An operator, often in gloves, turns this by half a turn to disconnect the drive of a portable welding carriage. It sits on an upright shaft and rests on a 20 mm washer; call the washer's top z = 0. The shaft is 10 mm in diameter up to z = 19 and 8 mm from there to z = 37. A 3 mm hole crosses it at z = 10. A 3 × 24 mm spring pin goes through there, and its free end should show which way the drive is set.

Turning works a 45 N spring through a 3 mm eccentric, about 0.14 N m, plus a light detent. A motor's flat side stands 24.5 mm from the shaft's axis. The carriage works outdoors and in dusty shops, and 200 are built a year.

With the motor only 24.5 mm away, a wide knob would leave no room for fingers, so this one is slim and tall. The body is 16 mm in diameter and 37 mm high, ending in a 19 mm cap 6 mm thick. That leaves 16.5 mm between the body and the motor's flat side.

The torque is small: 0.14 N m on a 16 mm grip is about 18 N at its surface. A plain round body will do, and it is turned from 6061 bar and black anodised.

Inside, a 10 mm reamed bore, 20 mm deep, centres the thick part of the shaft with 1 mm to spare above its shoulder. An 8.2 mm hole lets the thin end through to the top face. The 3 mm cross hole at z = 10 takes the pin. As the body is 16 mm wide, the 24 mm pin stands out 8 mm on one side and serves as the pointer.

The model, in CadQuery:

```python
"""Release knob."""

import cadquery as cq

LEAD_IN = 0.4  # chamfer at the mouth of a seat
DRILL_POINT = 0.3  # height of a 118 degree point, in diameters
RUN_OUT = 0.6  # how much deeper the drill goes than the reamer

POST_D = 16
POST_BORE = 10
RELEASE_TIP_D = 8
RELEASE_KNOB_H, RELEASE_CAP, RELEASE_KNOB_BORE, RELEASE_CROSS = 37, (19, 6), 20, 10
RELEASE_KNOB_PIN_D = 3
EDGE = 0.6  # chamfer of each shoulder's edge

post_r, cap_r = POST_D / 2, RELEASE_CAP[0] / 2
cap_z = RELEASE_KNOB_H - RELEASE_CAP[1]

knob = (
    cq.Workplane("XZ")
    .polyline([
        (0, 0),
        (post_r - EDGE, 0),
        (post_r, EDGE),
        (post_r, cap_z),
        (cap_r - EDGE, cap_z),
        (cap_r, cap_z + EDGE),
        (cap_r, RELEASE_KNOB_H - EDGE),
        (cap_r - EDGE, RELEASE_KNOB_H),
        (0, RELEASE_KNOB_H),
    ])
    .close()
    .revolve(360, (0, 0, 0), (0, 1, 0))
)

# Diameter and depth that are drilled before the reamer
pilot_d, pilot_depth = POST_BORE - 0.2, RELEASE_KNOB_BORE + RUN_OUT
bore = (
    cq.Workplane("XZ")
    .polyline([
        (0, 0),
        (POST_BORE / 2 + LEAD_IN, 0),
        (POST_BORE / 2, LEAD_IN),
        (POST_BORE / 2, RELEASE_KNOB_BORE),
        (pilot_d / 2, RELEASE_KNOB_BORE),
        (pilot_d / 2, pilot_depth),
        (0, pilot_depth + DRILL_POINT * pilot_d),
    ])
    .close()
    .revolve(360, (0, 0, 0), (0, 1, 0))
)
pin = (
    cq.Workplane("XZ", origin=(0, 0, RELEASE_CROSS))
    .circle(RELEASE_KNOB_PIN_D / 2)
    .extrude(POST_D / 2, both=True)
)
tip = cq.Workplane("XY").circle((RELEASE_TIP_D + 0.2) / 2).extrude(RELEASE_KNOB_H)

result = knob.cut(bore).cut(pin).cut(tip)
```
